Where a folding mouth meets the hull of our floating robot, two keel corners must stay watertight while everything round them moves. That is this piece's job; four a year.

From the hull's middle, keel line and bottom, the corners are at x = 37, y = ±8.6, z = 2. The hull's spout ends at x = 35, with sides at y = ±9.2 and a bottom at z = 1.4, and gives a 4.5 mm land to bond to. Its sides are relieved by 0.3 from z = 14.7 to 19.2.

From each corner folds run up the hull, diagonally up the side wall and out along the floor. The floor also hinges between the corners. Stiff panels begin 4 mm from each corner, their wet faces 0.9 behind the folds' axes. Rubber strips 0.3 thick take over each fold 13 mm out and need a watertight lap. The walls swing from 18° to 85° off the keel line and the floor from 3° to 80°, driven by a weak motor.

Four folds meet at each corner, so a seam there would be worked in every direction at once. I make the whole keel end one seamless skin of latex-proofed nylon cloth, 0.3 thick. It is laid over a form, set warm and trimmed. The form has the walls at 34° and the floor at 11°, within the travel of both.

The skin wraps the spout's bottom and both sides by 4 mm, lines the floor and walls, and serves as the floor's hinge. It lies from 0.6 to 0.9 behind the folds' axes, so its dry face meets the panels. Round each corner, where the panels stop short, it is free to bend and needn't stretch.

It runs 13 up every fold. There its rim steps in by one thickness and laps the strip's wet face, for another 4 up the hull and along the floor. The rim is trimmed level at z = 19 and square at x = 54, so on the diagonal folds, which climb at 45°, it ends 24 from the corner and the lap is 11. On the spout's sides the rim drops into the relief, so the strip above it lies flat.

CAD program (OpenSCAD, mm):

```openscad
// Keel boot. One skin of latex-proofed nylon, as it lies at the stern: it wraps the spout's bottom and sides, lines floor, gussets and cheeks, and is the floor's hinge.
// Its rim steps in by one thickness, to lap the six strips on their wet side.

$fn = 48;
eps = 0.01;

PORT = -1;
STARBOARD = 1;
PIVOT_X = 37;
KEEL_Z = 2;
POSED = 34;
CREASE_T = 0.3;
CREASE_R = 0.6;
HULL_LAP = 6;
BOOT_REACH = 13;  // one skin runs round both keel corners and this far up each crease,
BOOT_LAP = 4;     // and then laps that crease's strip
BOOT_UNTRIMMED = 30;
FEED_MODULE = 0.4;
ARM_TEETH = 43;
PIVOT_Y = FEED_MODULE * ARM_TEETH / 2;

size = 3 * BOOT_UNTRIMMED;
rim = BOOT_REACH + BOOT_LAP;

// How far the gussets lift a mouth's floor at this arm angle.
function floor_angle(arm) = 90 - 2 * atan(cos(arm));

// One corner of the stern mouth: its vertex and the directions of its creases.
function vertex(side) = [PIVOT_X, side * PIVOT_Y, KEEL_Z];
function diagonal(side) = [cos(POSED), side * sin(POSED), 1] / sqrt(2);
up = [0, 0, 1];
along_floor = [cos(floor_angle(POSED)), 0, sin(floor_angle(POSED))];

// The spout's outline round its starboard keel corner, where the mitre cuts the rounded
// diagonal crease and vertex; angles are taken in the mitre's plane.
function keel_corner(depth, steps = 14) =
    let (lean = sin(POSED / 2), last = atan(lean))
    [for (i = [0:steps])
        let (
            a = -90 + (last + 90) * i / steps,
            along = max(0, lean * cos(a) + sin(a)) / sqrt(2),
            r = depth / sqrt(1 - along * along)
        )
        [PIVOT_Y + r * cos(a) * cos(POSED / 2), r * sin(a)]];

// Moves its children to a distance along a crease, and points their z axis along it.
module on_crease(point, along, distance) {
    translate(point + along * distance)
        rotate([0, acos(along[2]), atan2(along[1], along[0])])
            children();
}

module spout(depth, over) {
    corner = concat(keel_corner(depth), [[PIVOT_Y + depth, size]]);
    x = PIVOT_X - size / 2 * sin(POSED / 2);
    y = PIVOT_Y + size / 2 * cos(POSED / 2);
    intersection() {
        translate([PIVOT_X - HULL_LAP - over, 0, KEEL_Z])
            rotate([90, 0, 90])
                linear_extrude(2 * HULL_LAP)
                    polygon(concat(corner, [for (i = [len(corner) - 1:-1:0]) [-corner[i][0], corner[i][1]]]));
        // mitred to the mouth at the hull creases
        linear_extrude(size)
            polygon([[0, -y], [x, -y], [PIVOT_X, -PIVOT_Y], [PIVOT_X, PIVOT_Y], [x, y], [0, y]]);
    }
}

// The keel end of the stern mouth and its spout as a solid: its walls lie depth behind
// the creases' axes.
module mouth_room(depth, over = 0) {
    hull()
        for (side = [PORT, STARBOARD]) {
            translate(vertex(side))
                sphere(depth);
            for (along = [up, along_floor, diagonal(side)])
                on_crease(vertex(side), along, size)
                    cylinder(h = depth, r1 = depth, r2 = 0);
        }
    spout(depth, over);
}

// The space that ends reach along each crease.
module within(reach) {
    difference() {
        translate([PIVOT_X, 0, KEEL_Z])
            cube(2 * size, center = true);
        for (crease = [[PORT, up], [PORT, along_floor], [PORT, diagonal(PORT)], [STARBOARD, diagonal(STARBOARD)]])
            on_crease(vertex(crease[0]), crease[1], reach)
                translate([-2 * size, -2 * size, 0])
                    cube(4 * size);
    }
}

intersection() {
    difference() {
        union() {
            intersection() {
                mouth_room(CREASE_R + CREASE_T);
                within(BOOT_REACH);
            }
            // the rim, rooted in the step
            difference() {
                mouth_room(CREASE_R);
                within(BOOT_REACH - CREASE_T / 2);
            }
        }
        intersection() {
            mouth_room(CREASE_R, eps);
            within(BOOT_REACH - CREASE_T);
        }
        mouth_room(CREASE_R - CREASE_T, eps);
    }
    translate([0, -size / 2, 0])
        cube([PIVOT_X + rim, size, KEEL_Z + rim]);
}
```
